Grip for the small wheels of a crawling toy that pulls itself over smooth floors.

- The wheel's rim is 3 mm wide, 23 mm across at both edges and 23.8 mm in the middle. It has no flanges.
- The wheel has to roll at 26 to 27 mm across.
- On two of the wheels the tyre meets the floor at changing angles as the toy rocks, and it scrubs as it lands.
- It carries up to 0.5 N.
- A child fits it by hand, and it has to stay on without glue.
- The toy has four such wheels: 400,000 a year.

It has to stretch on, hold itself and grip a smooth floor, so natural rubber fits. It is pressed from a weighed ring in a closed mould and stripped off the core.

The bore copies the rim's crown but is 0.3 mm smaller a side: 22.4 mm at the edges and 23.2 mm in the middle. That stretches the rubber by 0.3 / 11.2 = 2.7 %, little enough for a child's fingers. The hollow in the bore sits over the crown, so the tyre centres itself although the rim has no flanges.

The tread is an arc across the full 3 mm width, rising to 26 mm in the middle, or about 26.5 mm once stretched on. As the toy rocks, the arc rolls onto its side where a flat tread would stand on an edge. The rubber is 1.4 mm thick under the middle of the tread and 0.7 mm at the sides.

The model, in CadQuery:

```python
"""Tyre."""

import cadquery as cq

ROLLER_D = 23
ROLLER_T = 3
ROLLER_CROWN = 0.4
TYRE_D = 26
TYRE_STRETCH = 0.3  # the tyre's bore is this much a side smaller than the rim


def rim_line():
    """The crowned rim, on which the tyre centres itself; the wheel's outer face lies on z = 0."""
    return (ROLLER_D / 2, 0), (ROLLER_D / 2 + ROLLER_CROWN, -ROLLER_T / 2), (ROLLER_D / 2, -ROLLER_T)


first, crown, last = [(r - TYRE_STRETCH, z) for r, z in rim_line()]
wall = ROLLER_D / 2 + ROLLER_CROWN
tyre = (
    cq.Workplane("XZ")
    .moveTo(wall, first[1])
    .lineTo(*first)
    .lineTo(*crown)
    .lineTo(*last)
    .lineTo(wall, last[1])
    .threePointArc((TYRE_D / 2, crown[1]), (wall, first[1]))
    .close()
    .revolve(360, (0, 0), (0, 1))
)

result = tyre
```
